This shell closes a six-rotor drone from below. Datum: seam plane z = 0, rotor-ring centre, nose toward −y.

- Upper shell: same outline, rim rebate 0.7 mm high. Eight bosses end at z −1.0 for 1.4 × 4 mm screws: six 9.3 mm inboard of the motors, two at y −38.3 and 34.6.
- Six motor cups on a 77 mm radius, entering together: 10 mm body, 11.6 mm flange, underside at z −1.1.
- Battery 42 × 25 × 7.5 mm: front y −17.1, top z −3.5. Its plug lies ahead, in a socket on two 1.5 mm leads from a board above, whose underside is at z 0.6.
- Door: closes at z −12.5, on a 1.5 × 16 mm pin at y 29.8, z −12.1, knurled to 1.65 mm over its last 2.5 mm; latches at y −30.4.
- Legs: 4.4 mm tapered pegs at x ±23.2, y −38.8 and 18.8, 2.8 mm deep from z −9.5, each with a 1.7 × 6 mm screw through a 2 mm tab alongside, at x ±21.3, y −34.8 and 14.8; up to 6.8 N each.

50,000 yearly; one side slide at most.

Everything here opens up or down except the hinge-pin holes, so the mould parts at the seam and spends its one slide on them. ABS at 1.1 mm suits a light, stiff skin at this volume.

A 0.6 mm lip enters the upper rebate with 0.1 mm to spare. The cup holes are round, 10.24 mm, with a lead-in, so the shell drops over six cups at once without turning any. Screw heads sit in wells on 1.2 mm of plastic, which leaves 2.8 mm of each screw in its boss.

The bay is moulded in, about 26 mm wide, and its deck has two 17 mm windows for air. A rib stops the battery ahead. The pocket beyond it is open above for the leads, and a second rib nips them against the board.

Leg seats are 3 mm deep and tapered like the pegs, each with a screw boss beside it. One hinge lug is cored through and the other is blind, so the pin has a stop.

CAD program (build123d, mm):

```python
"""Lower shell."""

import math
from bisect import bisect
from functools import cache
from itertools import accumulate
from build123d import *

WALL = 1.1
DRAFT = 1.0
LEAN = math.tan(math.radians(3))  # draft of the skins at the seam
LIP_HIGH = 0.6
LIP_IN = 0.62
RING = 77
ARMS = {"front": (-60, -59, -70), "middle": (0, 18.5, 18.5), "rear": (60, 71.5, 71.5)}
COLLAR_R, COLLAR_TOP, COLLAR_DEEP = 7.5, 2.8, 2.1
NECK = [
    (0, COLLAR_R, COLLAR_TOP, COLLAR_DEEP, 4, 4),
    (3, 6.95, 2.8, 2.1, 3.7, 3.9),
    (6, 5.9, 2.9, 2.15, 3.1, 3.7),
    (9.5, 4.9, 3.0, 2.25, 2.5, 3.4),
    (14, 4.45, 3.15, 2.7, 2.2, 3.2),
]
ARM_ROWS = {
    "front": [(19, 4.9, 3.3, 3.7), (30, 5.8, 3.8, 6.1), (42, 6.5, 4.3, 8.6), (54, 6.8, 4.5, 10.5)],
    "middle": [(19, 4.7, 3.4, 3.5), (30, 5.3, 3.95, 5.2), (50, 6.3, 4.95, 7.7), (69, 7.2, 5.9, 9.6)],
    "rear": [(19, 4.7, 3.35, 3.5), (36, 5.55, 4.1, 5.4), (56, 6.4, 4.9, 6.6), (68, 6.5, 5.4, 7.0), (84, 4.8, 5.0, 7.2)],
}
CHEEK_PROUD = 0.7
CHEEK = [(37, -8), (38.5, -4.0), (46, -4.5), (54, -4.7), (60, -4.5), (65, -3.3), (70, -3.2), (76, -3.8), (82, -3.8)]  # raised flank of the rear arms: its upper edge
NOSE, TAIL = -43.8, 43
NOSE_ROUND, TAIL_ROUND = 7, 7
BODY = [
    (NOSE, 7.6, 1.7, 2.9, 2.9, 0.35, 2.3, 6),
    (-38, 10.0, 4.0, 6.2, 4.1, 0.35, 2.3, 10),
    (-33, 12.8, 6.0, 9.1, 5.9, 0.4, 2.3, 11.5),
    (-27, 16.5, 7.6, 12.2, 9.0, 0.5, 2.4, 11.8),
    (-20, 19.6, 8.2, 14.2, 10.4, 0.65, 2.6, 11),
    (-10, 20.9, 8.3, 15.4, 10.8, 0.8, 2.7, 9.5),
    (3, 19.3, 8.1, 15.0, 10.6, 0.85, 2.6, 9),
    (17, 16.2, 7.3, 13.4, 9.9, 0.8, 2.5, 8),
    (30, 12.7, 6.2, 11.2, 8.8, 0.75, 2.6, 7),
    (TAIL, 8.0, 5.0, 8.4, 6.6, 0.7, 2.8, 6),
]
SPINE_CROWN, BOWL_FULL = 0.2, 2.6
CUP_SEAT = -1.1
CUP_R = 5.0
FLANGE_R = 5.8
LEAD_IN = 0.3  # at the mouths of seats
SKID_X, SKID_Y, SKID_HALF = 23.2, -10, 28.8
SKID_TOP = -6.7
PEG_D = 4.4
SEAT_D, SEAT_DEEP, SEAT_FLOOR, PEG_L = 6.6, 3, 1.4, 2.8  # the seat under an arm that takes a leg's end
PEG_DRAFT, PEG_PLAY = 0.6, 0.04  # peg and seat taper alike, a snug fit
SEAT_RIM = SKID_TOP - PEG_L
TAB_L, TAB_W, TAB_T, TAB_TURN = 4.4, 4, 2, 25  # beside each leg, screwed to the arm from below
BELLY_HALF, BELLY_REAR, BELLY_KNEE, BELLY_FRONT, BELLY_NOSE = 14.35, 26.7, -24.7, -32.5, 6.5
BAY_RIM, DECK, BAY_WALL, BAY_FRONT, CHIN_REAR, CHIN_TOP = -12.5, -3.5, 1.25, -28, -30.4, -7.5
DECK_WINDOW, DECK_WINDOW_YS = (17, 17, 2), (-6, 13.5)
DOOR_T = 1.6
KEEL = BAY_RIM - DOOR_T  # the outer face of door and chin
KNUCKLE_R, KNUCKLE_HALF, LUG_X = 2.0, 5.2, 8.5
HINGE_Y, HINGE_Z = 29.8, KEEL + KNUCKLE_R
PIN_L = 16
PIN_HOLE = 1.55
PACK_FRONT = -17.1
SOCKET_PITCH = 2.0
PIGTAIL_GRIP_Y, PIGTAIL_NIP = -18, 0.1  # a rib on the deck nips the pigtail against the board, and takes its pull
SMALL_SCREW, LARGE_SCREW = (1.4, 4), (1.7, 6)
PILOT, SCREW_PLAY, TIP_ROOM = 0.8, 0.3, 0.6
WELL_D = 3.1
BOSS_FACE, HEAD_SEAT, WELL_RIM = -1.0, -2.2, -3.4
ARM_SCREW = 9.3  # from the motor
BODY_SCREWS = [(0, -38.3), (0, 34.6)]
SKID_PILOT_END = SEAT_RIM - TAB_T + LARGE_SCREW[1] + TIP_ROOM
BOARD_Z = 0.6
PIGTAIL_PADS = [(-4, -15.8), (-2, -15.8)]
RIB_T = 1.1
LEAD_D = 1.5


def between(rows, x):
    """The row at x, on curves that pass through the given rows and never overshoot them."""
    rates = [[(v - u) / (b[0] - a[0]) for u, v in zip(a, b)] for a, b in zip(rows, rows[1:])]
    slopes = [rates[0], *([2 * p * q / (p + q) if p * q > 0 else 0 for p, q in zip(a, b)] for a, b in zip(rates, rates[1:])), rates[-1]]
    k = min(max(bisect([r[0] for r in rows], x) - 1, 0), len(rows) - 2)
    h = rows[k + 1][0] - rows[k][0]
    t = (x - rows[k][0]) / h
    return [(1 + 2 * t) * (1 - t) ** 2 * a + t * (1 - t) ** 2 * h * p + t * t * (3 - 2 * t) * b + t * t * (t - 1) * h * q
            for a, b, p, q in zip(rows[k], rows[k + 1], slopes[k], slopes[k + 1])][1:]


def inset(rows, x, column, wall):
    """One size of the row at x, less a wall that is measured square to the skin."""
    slope = (between(rows, x + 0.1)[column] - between(rows, x - 0.1)[column]) / 0.2
    return between(rows, x)[column] - wall * math.hypot(1, slope)


def steps(a, b, count):
    return [a + (b - a) * k / count for k in range(count + 1)]


def polar(r, angle):
    return r * math.cos(math.radians(angle)), r * math.sin(math.radians(angle))


def arch(half, high, full, skirt, count):
    """Evenly spaced points (across, up) over an arch of height high(across); it runs on below the seam by skirt."""
    fine = [(half + LEAN * skirt, -skirt)]
    for t in steps(0, math.pi / 2, 150):
        across, rise = half * abs(math.cos(t)) ** (2 / full), math.sin(t) ** (2 / full)
        up = rise * high(across)
        fine.append((across * (1 - LEAN * up / half), up))
    run = [0, *accumulate(math.dist(a, b) for a, b in zip(fine, fine[1:]))]
    side = []
    for s in steps(0, run[-1], count)[:-1]:
        i = bisect(run, s) - 1
        side.append([a + (b - a) * (s - run[i]) / (run[i + 1] - run[i]) for a, b in zip(fine[i], fine[i + 1])])
    return [*side, (0, high(0)), *((-u, v) for u, v in side[::-1])]


def section(points):
    return Wire([Edge.make_spline([Vector(p) for p in points], parameters=list(range(len(points)))), Edge.make_line(points[-1], points[0])])


def prism(face, z0, z1):
    return Solid.extrude(face.moved(Pos(0, 0, z0)), (0, 0, z1 - z0))


def cone(r, z0, z1, draft=DRAFT, at=(0, 0)):
    """A round boss or pin of radius r at z0 that narrows toward z1."""
    way = Plane((*at, z0), x_dir=(1, 0, 0), z_dir=(0, 0, z1 - z0))
    return Solid.make_cone(r, r - abs(z1 - z0) * math.tan(math.radians(draft)), abs(z1 - z0), way) if draft else Solid.make_cylinder(r, abs(z1 - z0), way)


def half_space(side):
    return Solid.make_box(220, 200, 40, Plane((-110, -100, 0 if side > 0 else -40)))


def arm_place(kind, hand, heading=1):
    """Origin on the motor's axis, x outward along the arm; heading=2 turns x to the motor pod's own heading instead."""
    x, y = polar(RING, ARMS[kind][0])
    return Location((hand * x, y, 0), 90 - hand * (90 - ARMS[kind][heading]))


SIX = [("front", 1), ("middle", 1), ("rear", 1), ("rear", -1), ("middle", -1), ("front", -1)]  # front to rear at +x, then rear to front at -x
PODS = [arm_place(kind, hand, 2) for kind, hand in SIX]
ARM_SCREWS = [tuple((arm_place(kind, hand) * Pos(-ARM_SCREW, 0)).position)[:2] for kind, hand in SIX]
SHELL_SCREWS = ARM_SCREWS + BODY_SCREWS
SKID_FEET = [(hand * SKID_X, SKID_Y + end * SKID_HALF) for hand in (1, -1) for end in (-1, 1)]
TAB_IN, TAB_BACK = polar(TAB_L, 90 - TAB_TURN)
SKID_SCREWS = [(hand * (SKID_X - TAB_IN), SKID_Y + end * (SKID_HALF - TAB_BACK)) for hand in (1, -1) for end in (-1, 1)]


def arm_rows(kind):
    return [(-NECK[1][0], *NECK[1][1:]), *NECK, *((*row, *NECK[-1][4:]) for row in ARM_ROWS[kind])]


def arm_stations(kind):
    return [*steps(0, 15, 10), 17, 19.5, 22.5, *steps(26, ARM_ROWS[kind][-1][0], 9)]


@cache
def arm(kind, side, wall=0.0):
    """Half an arm above (1) or below (-1) the seam, with its round collar; with wall, the room inside it."""
    rows, sections = arm_rows(kind), []
    skirt = 1.0 + 0.1 * list(ARMS).index(kind) + 0.4 * wall
    for s in arm_stations(kind):
        half, high, full = inset(rows, s, 0, wall), between(rows, s)[1 + (side < 0)] - wall, between(rows, s)[3 + (side < 0)]
        sections.append(section([(-s, u, side * v) for u, v in arch(half, lambda u: high, full, skirt, 10)]))
    crest = sections[0].edges().filter_by(GeomType.BSPLINE)[0].trim(0, 0.5)
    foot = Vector(0, 0, -side * skirt)
    collar = Face(Wire([crest, Edge.make_line(crest @ 1, foot), Edge.make_line(foot, crest @ 0)]))
    return Solid.make_loft(sections).fuse(Solid.revolve(collar, 180, Axis((0, 0, 0), (0, 0, -1))))


def body_stations(wall):
    """y, and the share of its full width that the body keeps there as it closes toward nose or tail."""
    turns = [math.radians(a) for a in (8, 17, 27, 38, 50, 63, 76)]
    nose = [(NOSE + wall + (NOSE_ROUND - wall) * (1 - math.cos(t)), math.sin(t)) for t in turns]
    tail = [(TAIL - wall - (TAIL_ROUND - wall) * (1 - math.cos(t) ** 0.85), math.sin(t) ** 0.85) for t in turns]
    return [*nose, *((y, 1) for y in steps(NOSE + NOSE_ROUND, TAIL - TAIL_ROUND, 36)), *tail[::-1]]


@cache
def body(side, wall=0.0):
    """The canopy with its spine (1) or the bowl under it (-1); with wall, the room inside."""
    sections = []
    for y, closed in body_stations(wall):
        half = closed * inset(BODY, y, 0, wall)
        shoulder, top, deep = ((1 - (1 - closed) ** 2) * inset(BODY, y, column, wall) for column in (1, 2, 6))
        spine, cove, full = between(BODY, y)[3:6]
        spine = (spine - 0.85 * wall) * (closed if y > 0 else 1)
        high = lambda u: shoulder + (top - shoulder) * (1 - SPINE_CROWN * (u / spine) ** 2) / (1 + math.exp((u - spine) / cove)) if side > 0 else deep
        points = arch(half, high, full if side > 0 else BOWL_FULL, (1.5 + 0.4 * wall) * (0.5 + 0.5 * closed), 26 if side > 0 else 12)
        sections.append(section([(u, y - LEAN * v * y / TAIL, side * v) for u, v in points]))
    return Solid.make_loft(sections)


@cache
def outline(wall):
    """The seam's outline, drawn in by wall."""
    flank = [(closed * inset(BODY, y, 0, wall), y) for y, closed in body_stations(wall)]
    with BuildSketch() as plan:
        with BuildLine():
            Spline(*flank)
            Spline(*[(-x, y) for x, y in flank])
            for x, y in (flank[0], flank[-1]):
                Line((x, y), (-x, y))
        make_face()
        for kind, hand in SIX:
            add(arm_outline(kind, wall).moved(arm_place(kind, hand)))
    return plan.face()


def arm_outline(kind, wall):
    flank = [(-s, inset(arm_rows(kind), s, 0, wall)) for s in arm_stations(kind)]
    with BuildSketch() as plan:
        with BuildLine():
            Spline(*flank)
            Spline(*[(x, -y) for x, y in flank])
            ThreePointArc(flank[0], (COLLAR_R - wall, 0), (0, wall - COLLAR_R))
            Line(flank[-1], (flank[-1][0], -flank[-1][1]))
        make_face()
    return plan.face()


def cheek(hand, side):
    """The raised flank of a rear arm."""
    edge = [(-s, hand * across) for s, across in CHEEK]
    with BuildPart() as flank:
        with BuildSketch(Plane.XY.offset(-0.5 * side)):
            with BuildLine():
                Spline(*edge[1:])
                Polyline(edge[1], edge[0], (edge[-1][0], -12 * hand), edge[-1])
            make_face()
        extrude(amount=12, dir=(0, 0, side))
        add(arm("rear", side, -CHEEK_PROUD), mode=Mode.INTERSECT)
    return flank.part


def belly_plan(wall=0.0, front=BELLY_FRONT - 1, rear=BELLY_REAR + 1):
    """The belly's outline drawn in by wall, as far as it lies between front and rear."""
    with BuildSketch() as plan:
        flank = [(BELLY_NOSE, BELLY_FRONT), (BELLY_HALF, BELLY_KNEE), (BELLY_HALF, BELLY_REAR)]
        Polygon(*flank, *[(-x, y) for x, y in flank[::-1]], align=None)
        for y, radius in ((BELLY_FRONT, 3), (BELLY_KNEE, 6), (BELLY_REAR, 2)):
            fillet([v for v in plan.vertices() if abs(v.Y - y) < 1e-6], radius)
        if wall:
            offset(amount=-wall)
        with Locations((0, (front + rear) / 2)):
            Rectangle(3 * BELLY_HALF, rear - front, mode=Mode.INTERSECT)
    return plan.face()


def belly(wall, z0, z1, taper, **ends):
    return Solid.extrude_taper(belly_plan(wall, **ends).moved(Pos(0, 0, z0)), (0, 0, z1 - z0), taper)


def chin():
    """The belly's fixed front, flush with the door; the latch's barb lies on top of it."""
    with BuildPart() as part:
        with BuildSketch(Plane.XY.offset(BAY_RIM)):
            add(belly_plan(rear=CHIN_REAR))
        extrude(amount=-DOOR_T)
        fillet(part.edges().group_by(Axis.Z)[0], 0.4)
    return part.part


def latch_room():
    """The hollow above the chin, open to the pocket."""
    return belly(BAY_WALL, BAY_RIM, DECK + BAY_WALL + 0.3, -0.6, rear=BAY_FRONT + 0.5)


def skid_bosses():
    """Beside each leg's seat, the boss for the tab's screw."""
    with BuildPart() as part:
        with BuildSketch(Plane.XY.offset(SEAT_RIM)):
            for foot, screw in zip(SKID_FEET, SKID_SCREWS):
                SlotCenterPoint([(a + b) / 2 for a, b in zip(foot, screw)], screw, TAB_W)
        extrude(amount=6, taper=-DRAFT)
    return part.part


def lugs():
    """The two hinge lugs behind the bay."""
    with BuildPart() as part:
        with BuildSketch(Plane.YZ.offset(KNUCKLE_HALF + 0.25)):
            with BuildLine():
                Polyline((HINGE_Y, HINGE_Z - KNUCKLE_R), (HINGE_Y - 0.3, HINGE_Z - KNUCKLE_R), (BELLY_REAR + 0.3, BAY_RIM + 0.1), (BELLY_REAR - 0.5, BAY_RIM + 0.1),
                         (BELLY_REAR - 0.5, -4), (HINGE_Y + KNUCKLE_R + 0.2, -4), (HINGE_Y + KNUCKLE_R, HINGE_Z))
                RadiusArc((HINGE_Y + KNUCKLE_R, HINGE_Z), (HINGE_Y, HINGE_Z - KNUCKLE_R), KNUCKLE_R)
            make_face()
        extrude(amount=LUG_X - KNUCKLE_HALF - 0.25, dir=(1, 0, 0))
        draft(part.faces().filter_by(Axis.X), Plane.XY.offset(HINGE_Z), -0.6)
        mirror(about=Plane.YZ)
    return part.part


def pin_hole(reach=PIN_L):
    """Through the +x lug, with a lead-in, and blind in the other."""
    r = PIN_HOLE / 2
    with BuildPart() as hole:
        with BuildSketch():
            Polygon((LUG_X - PIN_L, 0), (LUG_X - PIN_L, r), (LUG_X - LEAD_IN, r), (LUG_X + 0.1, r + LEAD_IN), (reach, r + LEAD_IN), (reach, 0), align=None)
        revolve(axis=Axis.X)
    return hole.part.moved(Pos(0, HINGE_Y, HINGE_Z))


@cache
def bay():
    """The room for the battery, the rib that it stops at, and the pocket, which is open above for the pigtail."""
    top = DECK + BAY_WALL + 0.5
    with BuildPart() as room:
        add(belly(BAY_WALL - 0.02, BAY_RIM - 1, top, DRAFT, front=BAY_FRONT))
        with Locations((0, PACK_FRONT - RIB_T, DECK)):
            Box(3 * BELLY_HALF, 2 * BELLY_REAR, 3, align=(Align.CENTER, Align.MIN, Align.MIN), mode=Mode.SUBTRACT)
        with BuildSketch(Plane.XY.offset(top + 0.5)):
            with Locations((0, PACK_FRONT - RIB_T)):
                Rectangle(2 * BELLY_HALF, RIB_T + 0.2)
        extrude(amount=DECK - top - 3, taper=DRAFT, mode=Mode.SUBTRACT)
    return room.part


def pigtail_grip():
    with BuildPart() as rib:
        with BuildSketch(Plane.XY.offset(BOARD_Z - LEAD_D + PIGTAIL_NIP)):
            with Locations(((PIGTAIL_PADS[0][0] + PIGTAIL_PADS[1][0]) / 2, PIGTAIL_GRIP_Y)):
                Rectangle(3 * SOCKET_PITCH, RIB_T)
        extrude(amount=-2, taper=-DRAFT)
        fillet(rib.edges().group_by(Axis.Z)[-1].filter_by(Axis.X), 0.4)
    return rib.part


@cache
def lower_holes():
    """What passes through the lower shell from below: screw holes, and the deck's windows for air."""
    with BuildPart() as tool:
        add([cone((SMALL_SCREW[0] + SCREW_PLAY) / 2, HEAD_SEAT - 0.5, BOSS_FACE + 0.4, 0, at) for at in SHELL_SCREWS])
        with BuildSketch(Plane.XY.offset(DECK - 0.5)):
            with Locations(*[(0, y) for y in DECK_WINDOW_YS]):
                RectangleRounded(*DECK_WINDOW)
        extrude(amount=BAY_WALL + 1, taper=3)
    return tool.part


def skid_seat(at):
    r = (PEG_D + PEG_PLAY) / 2
    return cone(r, SEAT_RIM - TAB_T, SEAT_RIM + SEAT_DEEP, PEG_DRAFT, at).fuse(cone(r + LEAD_IN + 0.1, SEAT_RIM - 0.2, SEAT_RIM + 0.7, 35, at))


@cache
def lower_skin():
    """All that the lower shell's outside encloses."""
    with BuildPart() as skin:
        add(body(-1))
        for kind, hand in SIX:
            add((arm(kind, -1).fuse(cheek(hand, -1)) if kind == "rear" else arm(kind, -1)).moved(arm_place(kind, hand)))
        add(half_space(1), mode=Mode.SUBTRACT)
        add(belly(0, BAY_RIM, -1, -0.6))
        add(lugs())
        add(chin())
        add([cone(SEAT_D / 2 + 0.2, -2.5, SEAT_RIM, 2, at) for at in SKID_FEET])
        add(skid_bosses())
        add([cone(WELL_D / 2 + 0.9, -0.8, WELL_RIM, 3, at) for at in ARM_SCREWS])
        add(bay(), mode=Mode.SUBTRACT)
        add([skid_seat(at) for at in SKID_FEET], mode=Mode.SUBTRACT)
        add([cone(PILOT * LARGE_SCREW[0] / 2, SEAT_RIM - 0.5, SKID_PILOT_END, 0.5, at) for at in SKID_SCREWS], mode=Mode.SUBTRACT)
        add([cone(WELL_D / 2, HEAD_SEAT, BAY_RIM, -DRAFT, at) for at in SHELL_SCREWS], mode=Mode.SUBTRACT)
        add(lower_holes(), mode=Mode.SUBTRACT)
    return skin.part


@cache
def cup_seat():
    """The recess for a cup's flange, and under it a round hole with a lead-in."""
    with BuildPart() as seat:
        add(cone(CUP_R + 0.12, CUP_SEAT, CUP_SEAT - 1.5, 0))
        add(cone(CUP_R + 0.12 + LEAD_IN, CUP_SEAT, CUP_SEAT - 0.6, 35))
        add(cone(FLANGE_R + 0.15, CUP_SEAT, 0.9, -DRAFT))
    return seat.part


@cache
def lower_room():
    """The hollow of the lower shell, round the bay and the screw wells."""
    with BuildPart() as room:
        add(body(-1, WALL))
        for kind, hand in SIX:
            add(arm(kind, -1, WALL).moved(arm_place(kind, hand)))
        add(belly(-0.05, BAY_RIM, DECK + BAY_WALL, 0.6, front=BAY_FRONT + 0.6), mode=Mode.SUBTRACT)
        add(belly(-0.1, BAY_RIM, CHIN_TOP, 0.6, rear=BAY_FRONT + 1), mode=Mode.SUBTRACT)
        add([cone(WELL_D / 2 + 0.8, BOSS_FACE, BAY_RIM, -DRAFT, at) for at in SHELL_SCREWS], mode=Mode.SUBTRACT)
        add([cone(1.9, SEAT_RIM + SEAT_DEEP + SEAT_FLOOR, -2, -DRAFT, at) for at in SKID_FEET])
        add([cone(TAB_W / 2 - 0.15, SKID_PILOT_END + SEAT_FLOOR, SEAT_RIM, -DRAFT, at) for at in SKID_SCREWS], mode=Mode.SUBTRACT)
        add(pigtail_grip(), mode=Mode.SUBTRACT)
        add(latch_room())
        with Locations(*PODS):
            add(cup_seat())
    return room.part


def lip():
    return prism(outline(LIP_IN), 0, LIP_HIGH)


@cache
def make_lower_shell():
    with BuildPart() as shell:
        add(lower_skin())
        add(lip())
        add(lower_room(), mode=Mode.SUBTRACT)
        add(pin_hole(), mode=Mode.SUBTRACT)
    return shell.part


result = make_lower_shell()
```
